A crossed roller bearing in a robot's wrist must stand 16.2 mm off the aluminium wrist body's face, and its inner ring is clamped against whatever fills that gap. Design the filler.

A ring 80 across runs through the middle and carries the bearing, 80 × 96 × 8. Only the inner ring may be touched, out to 84 across; beyond that lie the rollers and a seal that move against it. The fixed cheek around has a bore of 91, and this part turns inside it.

Six M4 screws pull the stack together with about 30 kN in all. Any tilt between the two faces goes straight into the preloaded bearing and makes it run tight. Make 300 a year.

What matters is that both ends are parallel, so I make a plain ring from hollow C45 bar and turn it. The second face is cut in jaws bored for the job, which hold it true to the first.

The bore is 80.1: it slips over the 80 ring without locating on it, since the bearing is centred by that ring already.

Outside it is 88, which leaves 1.5 to the cheek and a broad foot on the wrist's softer casting. Over the last 2 mm it tapers to 84, so it touches the inner ring and stays clear of seal and rollers.

The narrow end is the weakest place. Less its chamfer it has 427 mm², so 30 kN gives 70 MPa, which C45 takes without setting. The length is 16.2, and small 0.3 chamfers keep burrs from holding the faces apart.

The model, in build123d:

```python
"""Bearing spacer."""

import math
from build123d import *

def outline(corners, plane=Plane.XY):
    """A face within corners (x, y) or (x, y, radius)."""
    points, edges, last, first = [Vector(c[0], c[1]) for c in corners], [], None, None
    for k, corner in enumerate(corners):
        tip, radius = points[k], corner[2] if len(corner) > 2 else 0
        back, ahead = (points[k - 1] - tip).normalized(), (points[(k + 1) % len(points)] - tip).normalized()
        half = math.acos(back.dot(ahead)) / 2
        start, stop = tip + back * (radius / math.tan(half)), tip + ahead * (radius / math.tan(half))
        if last is None:
            first = start
        elif (start - last).length > 1e-6:
            edges.append(Edge.make_line(last, start))
        if radius:
            edges.append(Edge.make_three_point_arc(start, tip + (back + ahead).normalized() * (radius / math.sin(half) - radius), stop))
        last = stop
    if (first - last).length > 1e-6:
        edges.append(Edge.make_line(last, first))
    face = Face(Wire(edges))
    return plane * (face if face.normal_at().Z > 0 else -face)


def turned(profile, plane=Plane.XY):
    """A body of revolution about the plane's normal, from corners (radius, height)."""
    return plane * Solid.revolve(outline(profile, Plane.XZ), 360, Axis.Z)


FOREARM_HALF_WIDTH = 77
BEARING = (80, 96, 8)
BEARING_SHOULDERS = (84, 91)
NIP = 0.2
BEARING_Y = FOREARM_HALF_WIDTH + NIP - BEARING[2]
WRIST_HALF = 53
SPACER_D, SPACER_BORE, SPACER_NOSE, SPACER_LENGTH = 88, BEARING[0] + 0.1, 2, BEARING_Y - WRIST_HALF


def bearing_spacer_profile():
    bore, r, nose, step, c = SPACER_BORE / 2, SPACER_D / 2, BEARING_SHOULDERS[0] / 2, SPACER_LENGTH - SPACER_NOSE, 0.3
    return [(bore + c, 0), (r - c, 0), (r, c), (r, step), (nose, SPACER_LENGTH), (bore + c, SPACER_LENGTH), (bore, SPACER_LENGTH - c), (bore, c)]


with BuildPart() as spacer:
    add(turned(bearing_spacer_profile()))

result = spacer.part
```
